Design the shell of a small exhaust silencer for a 67 cc two-stroke on a drone, 50 a year. Flat caps, cut to the shell's outside, will be welded to its ends. A 20 mm pipe comes in at the centre of one cap and ends 2.5 mm inside the shell. A 14 mm pipe leaves through the other, 12 mm off centre, and starts 12.5 mm inside. A sheet stay, also cut to suit, is welded to the outside and carries the silencer on the engine. The gas is hot and at up to 0.2 bar, the engine shakes at 200 Hz, and the outside sees rain. Weight matters.

The off-centre outlet sets the bore: that pipe's far side lies 19 mm from the axis. Standard tube of 45 mm with a 1 mm wall has a radius of 21.5 inside, so about 2.5 mm stay free around it.

I saw it to 74 mm. That leaves 59 mm between the ends of the two pipes for the gas to expand in, and a volume of 107 cm³, 1.6 times the engine's displacement. How quiet that is has to be tested.

Pressure asks for nothing here, since 0.2 bar makes a hoop stress of under 1 MPa. The 1 mm wall is there for the welds to caps and stay. 304 stainless stands the heat and welds well. Plain square ends are all that the caps need, so a saw cut finishes the part; heat-proof paint follows after welding.

The part in build123d (millimetres):

```python
"""Silencer can."""

from build123d import *

CAN_D = 45
CAN_WALL = 1
CAN_L = 74
ON = (Align.CENTER, Align.CENTER, Align.MIN)


def rod(d, z0, z1, at=((0, 0),), place=Location(), mode=Mode.ADD):
    with Locations([place * Pos(x, y, min(z0, z1)) for x, y in at]):
        Cylinder(d / 2, abs(z1 - z0), align=ON, mode=mode)


def drill(d, z0, z1, at=((0, 0),), place=Location()):
    rod(d, z0, z1, at, place, Mode.SUBTRACT)


with BuildPart() as can:
    rod(CAN_D, 0, CAN_L)
    drill(CAN_D - 2 * CAN_WALL, 0, CAN_L)

result = can.part
```
